Four controls sit together on the plastic end face of a driverless carrier, and operators use them with dirty gloves. We want a plate under them that groups them visibly and takes the wear. 200 a year.

With the reset button's centre as datum, looking at the face, x to the right and y up:
- start button: 0, -46
- selector: 42, 0
- isolator: 53, -46, with a square base of 54 mm

All four fit 22.3 mm panel holes, and ring nuts or contact blocks behind the 3 mm shell clamp them. Button bezels are 28 mm across. The flat face begins at x = -50. A screen's frame begins at x = 99, and another button's bezel tops out at y = -93.

The isolator is turned hard by hand. Coolant gets wiped off daily.

The plate needs no fixings of its own, since the four controls clamp it to the shell. So it is a flat piece of 1 mm 5052 aluminium, laser-cut, tumbled and painted. At 1 mm it hardly adds to the 3 mm that the controls' barrels must grip.

It measures 114 x 96 mm and runs from x = -26 to 88 and from y = -76 to 20. That frames the isolator's 54 mm base with 8 mm at the side and 3 mm below, and the button bezels with 6 mm above. It leaves 11 mm to the screen's frame and 17 mm to the button underneath.

The four holes are 22.3 mm, the controls' own panel size. With four barrels through it, the plate cannot turn when someone wrenches the isolator. It also spreads the bezels' pressure over the softer plastic.

In a plain round hole the isolator itself could still turn, though, as only the clamping would hold it against a hard twist. So its hole has the usual notch for a 22 mm control's locating lug, at the top, 3.2 mm wide and reaching 24.1 mm from the hole's opposite edge, and the isolator is to be bought as a type with that lug. Its base covers the notch. The shell's designer is asked for the same notch at the top of the hole behind it, or a lug longer than the plate's 1 mm would land on the plastic and hold the isolator's base off the plate.

The corners are rounded to 4 mm, and tumbling takes the burr off the edge before painting, so gloves and wiping cloths don't catch.

The model, in FreeCAD:

```python
"""Control plate.

The origin is the middle of its back, with x to the right and y up, looking at the face; the reset button's centre lies at (-31, 28).
The places below are on the carrier: x from its middle, and height above the floor.
"""

import FreeCAD as App
import Part
from FreeCAD import Vector

CONTROLS_AT, CONTROLS_W, CONTROLS_H, CONTROLS_T = (-147, 140), 114, 96, 1
RESET_AT = (-178, 168)
START_AT = (-178, 122)
SELECTOR_AT = (-136, 168)
ISOLATOR_AT = (-125, 122)
BUTTON_HOLE = 22.3
NOTCH_W, NOTCH_REACH = 3.2, 24.1  # for the isolator's locating lug; the reach is from the hole's opposite edge


def holes(points, diameter, depth):
    return [Part.makeCylinder(diameter / 2, depth, Vector(x, y, 0)) for x, y in points]


def rounded_plate(width, height, thickness, radius):
    plate = Part.makeBox(width, height, thickness, Vector(-width / 2, -height / 2, 0))
    corners = [e for e in plate.Edges if e.BoundBox.ZLength > thickness / 2]
    return plate.makeFillet(radius, corners)


plate = rounded_plate(CONTROLS_W, CONTROLS_H, CONTROLS_T, 4)
cutters = holes([(x - CONTROLS_AT[0], z - CONTROLS_AT[1]) for x, z in (RESET_AT, START_AT, SELECTOR_AT, ISOLATOR_AT)], BUTTON_HOLE, CONTROLS_T)

# the notch, from the hole's centre upward
notch = Part.makeBox(
    NOTCH_W,
    NOTCH_REACH - BUTTON_HOLE / 2,
    CONTROLS_T,
    Vector(ISOLATOR_AT[0] - CONTROLS_AT[0] - NOTCH_W / 2, ISOLATOR_AT[1] - CONTROLS_AT[1], 0),
)

for cutter in cutters + [notch]:
    plate = plate.cut(cutter)

result = plate.removeSplitter()
Part.show(result)
```
